Six needle holders must slide and lock along one bar, so that a filling machine can take trays with bottles 35 to 50 mm apart.

Each holder is 30 mm wide. It wraps round the front, top and bottom of the bar in a channel 18.2 mm high and 9.5 mm deep. It locks with two M4 screws from above, whose tips press on the bar 5 mm behind its front face. Changing the pitch must not leave marks that stop a holder from sliding.

Behind is a flat plate, 98 mm wide, with M4 threads 43 mm either side of the middle. The row may sit 6 mm off the middle. The holders pass right across the front of those threads.

Count on 49 N hung from the outermost needle, 131 mm from the middle at 50 mm pitch. Essential oils will run over the bar. 200 a year.

The holders' channel settles the section: 18 mm high for a sliding fit, and 10 mm deep so that their lips stay 0.5 mm clear of the plate behind.

At 50 mm pitch and 6 mm off centre, the outermost holder ends at 125 + 6 + 15 = 146 mm. A length of 305 mm covers that at either end.

A groove 5 mm wide and 1 mm deep runs along the top. The lock screws bear in it, so any burrs that they raise stay below the sliding face.

The two M4 fixing screws are countersunk from the front, so the holders slide over them.

With 49 N at the outermost needle, 88 mm beyond the nearer fixing screw, the moment is 4.3 N m. On 10 × 18 mm that is about 8 MPa, and the bar drops about 0.07 mm there, counting its bend between the two screws.

I mill it from 6061 and anodise it, since bare aluminium would scuff as the holders slide. The jig for the countersinks keeps them in line with the plate.

The part in CadQuery (millimetres):

```python
"""Nozzle bar."""

import cadquery as cq

CLEARANCE = {3: 3.4, 4: 4.5, 5: 5.5, 6: 6.6, 8: 9, 10: 11, 12: 13.5}
BAR_L = 305
BAR_H = 18
BAR_T = 10
BAR_SCREW_U = 43


def countersink(body, points, m, depth):
    """Countersunk screw holes in the front face."""
    return (
        body.faces("<Y")
        .workplane(origin=(0, 0, 0))
        .pushPoints(points)
        .cskHole(CLEARANCE[m], 2 * (1.12 * m + 0.1), 90, depth)
    )


bar = (
    cq.Workplane("XY")
    .box(BAR_L, BAR_T, BAR_H, centered=(True, False, True))
    .faces(">Z")
    .workplane(origin=(0, BAR_T / 2, 0))
    .rect(BAR_L, 5)
    .cutBlind(-1)  # takes the screws' tips
)
bar = countersink(bar, [(-BAR_SCREW_U, 0), (BAR_SCREW_U, 0)], 4, BAR_T)

result = bar
```
